- Job: to carry the turning ring of a snow blower's discharge chute on the outlet collar.
- Datum: the collar's axis and its top edge.
- Collar: upright steel tube, 126 mm outside, 2 mm wall.
- Ring: 4 mm thick, bore 126.8 mm, underside 16 mm below the collar's top. It turns by hand over 180 degrees and slides on this part.
- The ring's tooth roots lie at 77 mm radius and must stay open, so that snow falls through.
- A worm beside the ring reaches in to 78 mm radius.
- Load: 200 N downward from chute and snow.
- Ice, salt and no regular greasing.
- One per machine, 300 a year.

The ring needs a flat shelf all round the collar that ends before its teeth. A plain washer shape does this, laser-cut from 4 mm S235.

The bore is 126.3 mm, so it slides over the 126 mm collar with 0.15 mm a side and the weld closes the gap. The outside is 150 mm. That stops 2 mm inside the tooth roots, which stay open below, and about 3 mm short of the worm.

The ring rests on a band from 63.4 to 75 mm radius, about 5,000 mm². At 200 N the pressure is only 0.04 MPa, so steel on coated steel will do for a joint turned slowly by hand.

The top face goes 16 mm below the collar's top edge. The flange is welded to the collar from below only, as a bead on top would hold the ring up, and powder-coated with the bucket. Ice can still bind the ring, and it must be freed before cranking.

The part in build123d (millimetres):

```python
"""Collar flange, about the collar's axis. Its underside lies at z = 0, 20 mm below the collar's top edge."""

from functools import cache
from build123d import *

COLLAR_R = 63
RING_T = 4


def rod(diameter, start, end, mode=Mode.ADD):
    step = Vector(end) - Vector(start)
    add(Solid.make_cylinder(diameter / 2, step.length, Plane(start, z_dir=step)), mode=mode)


def bore(diameter, start, end):
    rod(diameter, start, end, Mode.SUBTRACT)


@cache
def make_ring(inside, outside, height):
    """A flat ring that stands on z = 0."""
    with BuildPart() as part:
        Cylinder(outside / 2, height, align=(Align.CENTER, Align.CENTER, Align.MIN))
        bore(inside, (0, 0, 0), (0, 0, height))
    return part.part


@cache
def make_collar_flange():
    return make_ring(2 * COLLAR_R + 0.3, 2 * COLLAR_R + 24, RING_T)


result = make_collar_flange()
```
